Each end of a toy car's two axles turns in one of these, hung under the deck. Datum: midway between its two screws, on the deck's underside.

- Screws: M2, 5 mm apart along the car. Nuts go on from below, 4 mm across flats, with a driver of 5.6 mm outside diameter.
- Axle: 2 mm steel rod running across the car, its centre 6 mm below the deck. It must turn freely without oil.
- The deck's edge is 2.5 mm outboard of the screws.
- Outboard, a wheel hub of 4.1 mm diameter rubs on the piece and limits the axle's end play; the hub's length will be set to suit.
- Loads at the axle: 15 N inward from a knock on a wheel, 31 N upward when cells are pressed in.
- Indoors, with bare hands around it.
- 80,000 a year.

One bent steel strip can be both mount and bearing, and at 80,000 a year a progressive die pays. I use DC01, zinc plated, with a foot under the deck and an ear hanging down outboard.

The inward knock sets the thickness. Over the 9 mm width, 15 N × 5.65 mm on 9 × 0.7²/6 mm³ makes 115 MPa, below the 140 MPa where the softest DC01 yields. Sheet of 0.5 mm would see twice that.

The ear's inner face stands 3.1 mm from the screws: half the nut driver plus 0.3 mm. The driver also passes the other nut by 0.2 mm, if that nut has a flat toward it.

The axle hole is 2.2 mm, for free running on a 2 mm rod. It is the ear's only hole. A spare one 2.9 mm below the deck would keep clear of the bend but couldn't take the axle: under the 0.7 mm foot the 1.6 mm nuts reach 2.3 mm below the deck and stand 1 mm apart, and at that depth the rod would be 1.6 mm wide. Set 0.5 mm lower, to clear the nuts, the spare hole would leave only 0.4 mm of steel above the axle hole, too thin a web to punch cleanly in 0.7 mm sheet. From full-width shoulders the ear tapers to a round tip of 3.2 mm radius, and the foot's free corners are rounded as well.

CAD program (CadQuery, mm):

```python
"""Axle bracket. Origin between the two screw holes, on the face that lies under the deck; the ear hangs at +x."""

import math
import cadquery as cq

DECK_TOP = 23
WHEEL_D = 30
AXLE_Z = WHEEL_D / 2
SCREW_HOLE = 2.2
SOCKET_D = 5.6  # outside of the 4 mm nut driver that carries a nut to its screw and holds it
PAIR_PITCH = 5  # the two screw holes in the foot
SHEET = 2  # thickness of the deck
DECK_UNDER = DECK_TOP - SHEET
BRACKET_T = 0.7
BRACKET_BEND_R = 0.35
BRACKET_W = 9
BRACKET_IN = 2.5  # foot, inboard of its holes
EAR_INSIDE = SOCKET_D / 2 + 0.3  # from the holes: the nut driver passes the ear, and the flat of the other nut by 0.2
BRACKET_OUT = EAR_INSIDE + BRACKET_T
BRACKET_R = 0.8
AXLE_DROP = DECK_UNDER - AXLE_Z
AXLE_HOLE = 2.2
EAR_SHOULDER = 1.5  # full width down to here
EAR_R = 3.2
EAR_L = 8.6


def ear_tangent():
    """Where a flank of the bracket's ear runs into its round tip."""
    centre = cq.Vector(0, EAR_R - EAR_L)
    reach = cq.Vector(BRACKET_W / 2, -EAR_SHOULDER) - centre
    turn = math.atan2(reach.y, reach.x) - math.acos(EAR_R / reach.Length)
    return centre + cq.Vector(math.cos(turn), math.sin(turn)) * EAR_R


def ear_outline():
    """The ear, hanging from y = 0: straight shoulders that taper to a round tip."""
    half, touch = BRACKET_W / 2, ear_tangent()
    return (
        cq.Workplane("YZ")
        .moveTo(-touch.x, touch.y)
        .threePointArc((0, -EAR_L), (touch.x, touch.y))
        .lineTo(half, -EAR_SHOULDER)
        .lineTo(half, 0)
        .lineTo(-half, 0)
        .lineTo(-half, -EAR_SHOULDER)
        .close()
    )


ear = ear_outline().moveTo(0, -AXLE_DROP).circle(AXLE_HOLE / 2).extrude(BRACKET_W, both=True)

bracket = (
    cq.Workplane("XZ")
    .moveTo(-BRACKET_IN, 0)
    .lineTo(-BRACKET_IN, -BRACKET_T)
    .lineTo(EAR_INSIDE - BRACKET_BEND_R, -BRACKET_T)
    .tangentArcPoint((EAR_INSIDE, -BRACKET_T - BRACKET_BEND_R), relative=False)
    .lineTo(EAR_INSIDE, -EAR_L)
    .lineTo(BRACKET_OUT, -EAR_L)
    .lineTo(BRACKET_OUT, -BRACKET_T - BRACKET_BEND_R)
    .tangentArcPoint((EAR_INSIDE - BRACKET_BEND_R, 0), relative=False)
    .close()
    .extrude(BRACKET_W / 2, both=True)
    .intersect(ear)
    .edges("|Z")
    .edges("<X")
    .fillet(BRACKET_R)
)

screw_holes = (
    cq.Workplane("XY")
    .rarray(1, PAIR_PITCH, 1, 2)
    .circle(SCREW_HOLE / 2)
    .extrude(-BRACKET_T)
)

result = bracket.cut(screw_holes)
```
